- Passes drive torque from an axle to a plastic wheel on a small duct crawler, and sets the wheel's place along the axle.
- Datum: a plane across the axle, 1 mm outside the end of the fixed bearing housing; distances run outward.
- Axle: 7.97 mm, with a 3 × 16 cross pin centred at 1.5. It becomes M6 from 9 outward, for the wheel nut.
- Wheel: hexagonal socket, 17.3 across flats, from 4.5 to 10. Its web lands at 10 and the nut presses it inward.
- Torque: 1 N m running, 2 N m peak, in both directions. Wheel load 20 N.
- The wheel comes off for service; dust and damp.
- 160 a year.

The nut's force and the torque both have to end on the cross pin. I cut a slot 3.2 wide and 3 deep across the inner face. Its sides drive the hub, and its floor rests on the pin and fixes the hub's position.

At 2 N m, each half of the pin pushes with about 2 / (2 × 0.006) = 167 N. Spread over the pin's profile, roughly 12 mm², that would be 14 MPa. But the pin is round and has 0.2 play in the slot, so it first touches the flat wall only near its ends. 6061 yields at about 275 MPa, so the wall dents there until some 0.6 mm² carries the load: 167 / 0.6 = 278 MPa. The dent is about 0.02 deep, small beside the play, and the hub still drives.

The hub is 10 long, so its end face meets the wheel's web. Six millimetres of that is a 17 mm hexagon, a common size for model wheels. The inner 4 mm is a round 20 mm collar, which keeps full material around the slot. It stops 0.5 short of the wheel, so the nut clamps only the web. An 8.1 bore slides over the axle. The blank is turned, then hexagon and slot are milled.

The part in CadQuery (millimetres):

```python
"""Wheel hub."""

import math

import cadquery as cq

BEARING_BORE = 8
HUB_L = 10
HUB_D = 20
HUB_COLLAR = 4
HEX_AF = 17
DRIVE_PIN_D = 3
DRIVE_SLOT = 3.2

collar = cq.Workplane("XY").circle(HUB_D / 2).extrude(HUB_COLLAR)
hex_body = cq.Workplane("XY").polygon(6, HEX_AF / math.cos(math.pi / 6)).extrude(HUB_L)
drive_slot = cq.Workplane("XY").rect(HUB_D + 2, DRIVE_SLOT).extrude(DRIVE_PIN_D)

result = (
    collar.union(hex_body)
    .cut(drive_slot)
    .faces(">Z")
    .workplane(origin=(0, 0, HUB_L))
    .hole(BEARING_BORE + 0.1)
)
```
